At a robot's elbow, this wheel turns the hollow input shaft of a 75:1 reducer.

- Input shaft: 70 mm outside, 44 mm bore, with six M4 threads on a 57 mm circle in its end face, which stands 4 mm above the reducer's output.
- Mating pinion: 36 teeth of module 1.5, centre distance 81 mm, ratio 2:1. Its teeth reach from 1 mm below the shaft's end face to 19 mm above it.
- A fixed cable sleeve, 40 mm in diameter, passes through the middle.
- The housing leaves a room 115 mm in diameter and 19 mm high above the shaft's end face.
- Torque on the wheel is 20 Nm, with peaks of 39 Nm both ways, at 2,200 rpm in oil.
- The reducer divides this mesh's backlash by 75 at the joint.
- Build rate: 1,500 robots a year, one wheel each.

The pinion, ratio and centre distance give 72 teeth and a tip diameter of 111 mm, which leaves 2 mm to the housing. The face is 16 mm wide. It stays within the pinion's length and ends 3 mm below the roof.

A 2 mm skirt with a ground 70.04 mm bore fits over the shaft and centres the wheel. The 44 mm bore continues the shaft's own and clears the cable sleeve by 2 mm.

Six M4 screws carry the torque by friction. At 6 kN each and a coefficient of 0.12 they hold 6 × 6,000 × 0.12 × 0.0285 = 123 Nm, three times the peak. Their heads sink 5 mm into the wheel, so nothing stands above its face.

The material is 16MnCr5, turned, hobbed, case-hardened and ground. The teeth have an ordinary 0.08 mm of play, because behind a 75:1 reduction closer teeth would gain almost nothing.

CAD program (CadQuery, mm):

```python
"""Axis 3 wheel. Its skirt opens at z = 0, and the shaft's end face lies at z = 2."""

import math
import cadquery as cq

LEAD_IN = 0.5
SLIP = 0.04
CLEAR = 4.5  # M4
CAP_HEAD = 7  # ISO 4762: head
PLAY = 0.08

module, teeth = 1.5, 72
shaft, bore = 70, 44
circle, count = 57, 6  # the shaft's ring of screws
width = 16
top = 2 + width
sunk = width - 11

tip = module * (teeth + 2) / 2
root = module * (teeth / 2 - 1.25)
skirt = (shaft + 14) / 2
seat = (shaft + SLIP) / 2


def polar(r, angle):
    return r * math.cos(math.radians(angle)), r * math.sin(math.radians(angle))


def half_tooth(r):
    """Half the angle that an involute tooth of 20 degrees takes at radius r."""
    pressure = math.radians(20)
    base = module * teeth / 2 * math.cos(pressure)
    here = math.acos(min(base / r, 1))
    return (math.pi / 2 - PLAY / module) / teeth + math.tan(pressure) - pressure - math.tan(here) + here


def spot(k, side, r):
    """The point at radius r on a flank of tooth k; one tooth stands on +x."""
    return polar(r, 360 * k / teeth + side * math.degrees(half_tooth(r)))


# The turned blank, with a lead-in on each square edge
blank = (
    cq.Workplane("XZ")
    .polyline([
        (skirt - LEAD_IN, 0),
        (skirt, LEAD_IN),
        (skirt, 2),
        (tip - LEAD_IN, 2),
        (tip, 2 + LEAD_IN),
        (tip, top - LEAD_IN),
        (tip - LEAD_IN, top),
        (bore / 2 + LEAD_IN, top),
        (bore / 2, top - LEAD_IN),
        (bore / 2, 2 + LEAD_IN),
        (bore / 2 + LEAD_IN, 2),
        (seat, 2),
        (seat, LEAD_IN),
        (seat + LEAD_IN, 0),
    ])
    .close()
    .revolve(360, (0, 0, 0), (0, 1, 0))
)

# The teeth, drawn a little beyond the tip circle
over = tip + 0.1
middle = (root + over) / 2
outline = cq.Workplane("XY", origin=(0, 0, -1)).moveTo(*spot(0, -1, root))
for k in range(teeth):
    outline = (
        outline
        .threePointArc(spot(k, -1, middle), spot(k, -1, over))
        .lineTo(*spot(k, 1, over))
        .threePointArc(spot(k, 1, middle), spot(k, 1, root))
        .lineTo(*spot((k + 1) % teeth, -1, root))
    )
gear = outline.close().extrude(top + 2)

# The screws that hold the wheel on the shaft
result = (
    blank.intersect(gear)
    .faces(">Z")
    .workplane(origin=(0, 0, 0))
    .polarArray(circle / 2, 0, 360, count)
    .cboreHole(CLEAR, CAP_HEAD + 1, sunk)
)
```
